A balancing cylinder pulls on a robot's arm through a pin in a forked lug, and the pin is wanted here. The datum is the middle of the rod eye's roller bearing, with outward positive. The bearing is 60 mm in bore and 46 mm wide. The inner cheek has a 50 mm bore from −82 to −42 mm, and the outer cheek a 70 mm bore from 42 to 113 mm. At 113 mm is a flat face in a 112 mm recess, with four M6 threads on an 88 mm circle. A loose ring fills the gap between bearing and inner cheek.

The pull is 83 kN at rest with the arm level, 107 kN in a fast move, or 124 kN at 55 °C, and 179 kN at worst. It pulses with each move. The pin goes in from outside and must come out again on site. One robot takes one; 800 a year.

A pin that enters from one side is easiest to fit if each step is smaller than the last, so mine runs 70, 60 and 50 mm. Only the bearing seat is tight. The two ends are 0.03 mm under size and slide. The step from 70 to 60 mm and the loose ring keep the bearing in place.

The worst pull decides the steel. With reactions at the middles of the cheeks, the inner one takes 100 kN at 61 mm. Less the relief from the bearing's width, that is 5.1 kN·m, or about 240 MPa in the 60 mm section. Heat-treated 42CrMo4 bears this with a good reserve. I turn it from bar and grind the fits.

A 108 mm head, 12 mm thick, takes four sunk M6 screws. They only keep the pin in place. An M12 thread in the head's boss takes an extractor.

The part in CadQuery (millimetres):

```python
"""Rod pin."""

import cadquery as cq

LEAD_IN = 1
SLIDE_PLAY = 0.03
BEARING_GRIP = 0.012
PITCH = {3: 0.5, 4: 0.7, 5: 0.8, 6: 1, 8: 1.25, 10: 1.5, 12: 1.75, 16: 2, 20: 2.5, 24: 3}
CLEAR = {3: 3.4, 4: 4.5, 5: 5.5, 6: 6.6, 8: 9, 10: 11, 12: 13.5, 16: 17.5, 20: 22, 24: 26}
SLOT_Y = (-303, -387)
BEARING = {"6003": (17, 22.8, 35, 10), "6004": (20, 28.4, 42, 12), "6005": (25, 32, 47, 12), "6007": (35, 44, 62, 14),
           "6008": (40, 49, 68, 15), "6911": (55, 63, 80, 13), "6828": (140, 152, 175, 18), "SL045012": (60, 74, 95, 46), "22312": (60, 78, 130, 46), "3205": (25, 34, 52, 20.6)}
BALANCE_Y = -345
PIN_HEAD_Y = -458
PIN_BOLTS = (88, 4, 6)
PIN_D = 70
PIN_TIP = 50
PIN_HEAD_D = 108

EYE_BEARING = BEARING["SL045012"]
EYE_HALF = EYE_BEARING[3] / 2
PIN_HEAD = BALANCE_Y - PIN_HEAD_Y
TIP_END = BALANCE_Y - SLOT_Y[0] + 2
TAP_DRILL = 10.2  # under the M12 extractor thread


def step(d, start, end):
    """A step of the shaft with a lead-in on its lower edge."""
    return (
        cq.Workplane("XY", origin=(0, 0, start))
        .circle(d / 2)
        .extrude(end - start)
        .faces("<Z")
        .edges()
        .chamfer(LEAD_IN)
    )


head = step(PIN_HEAD_D, PIN_HEAD, PIN_HEAD + 12).faces(">Z").edges().chamfer(LEAD_IN)
boss = cq.Workplane(obj=cq.Solid.makeCone(26, 24, 4, cq.Vector(0, 0, PIN_HEAD + 12), cq.Vector(0, 0, 1)))

pin = (
    step(PIN_TIP - SLIDE_PLAY, BALANCE_Y - SLOT_Y[0] - 38, TIP_END)
    .union(step(EYE_BEARING[0] + BEARING_GRIP, TIP_END, EYE_HALF))
    .union(step(PIN_D - SLIDE_PLAY, EYE_HALF, PIN_HEAD))
    .union(head)
    .union(boss)
)

# screw holes and counterbores
bolt_circle, bolt_count, bolt_d = PIN_BOLTS
pin = (
    pin.copyWorkplane(cq.Workplane("XY", origin=(0, 0, PIN_HEAD + 12)))
    .polarArray(bolt_circle / 2, 180 / bolt_count, 360, bolt_count)
    .cboreHole(CLEAR[bolt_d], 11, 6, depth=13)
)

# extractor thread
pin = (
    pin.copyWorkplane(cq.Workplane("XY", origin=(0, 0, PIN_HEAD + 16)))
    .pushPoints([(0, 0)])
    .cboreHole(TAP_DRILL, 12, 20, depth=20 + 2 * PITCH[12])
)

result = pin
```
